The hub at a robot's elbow is hollow and open downward. Product dust would collect round the screws inside and later fall on the bags. This part closes it.

- The hub's lower end is a flat ring, 145 mm inside and 175 mm outside, horizontal.
- Four M4 threads, 10 mm deep, lie on a 160 mm circle, at 45° to the forearm.
- Nothing stands out of the hub's opening, and nothing passes close below.
- It turns with the forearm and carries no load.
- It comes off from below, with hand tools, to reach the hub's screws.
- The forearm is painted, and the hall is dusty but dry.
- 150 a year.

With no load and a flat seat, a plain disc is enough. It is laser-cut from 2 mm DC01 sheet and powder-coated to go with the painted forearm. The sheet spans the 145 mm opening and weighs under 0.4 kg.

The disc measures 177 mm, so it overlaps the hub by 1 mm all round. That hides a small offset between the two, and it gives a fingertip or a blade an edge to pull on when the coat sticks. Four 4.5 mm holes on the 160 mm circle sit in the middle of the 15 mm wide ring and take M4 button-head screws. There is no gasket. The joint keeps settling dust out, but it is not a seal against water.

The model, in CadQuery:

```python
"""Hub cover."""

import math
import cadquery as cq

CLEAR = {3: 3.4, 4: 4.5, 5: 5.5, 6: 6.6, 8: 9, 10: 11, 12: 13.5, 16: 17.5}


def circle(d, count, start=0.0, at=(0, 0)):
    """Points of a bolt circle."""
    turns = [math.radians(start + 360 * k / count) for k in range(count)]
    return [(at[0] + d / 2 * math.cos(a), at[1] + d / 2 * math.sin(a)) for a in turns]


BARREL_D = 175
HUB_BORE = 145
HUB_COVER_T, HUB_COVER_SCREWS = 2, circle((BARREL_D + HUB_BORE) / 2, 4, 45)


def make_hub_cover():
    return (
        cq.Workplane("XY", origin=(0, 0, -HUB_COVER_T))
        .circle((BARREL_D + 2) / 2)
        .pushPoints(HUB_COVER_SCREWS)
        .circle(CLEAR[4] / 2)
        .extrude(HUB_COVER_T)
    )


result = make_hub_cover()
```
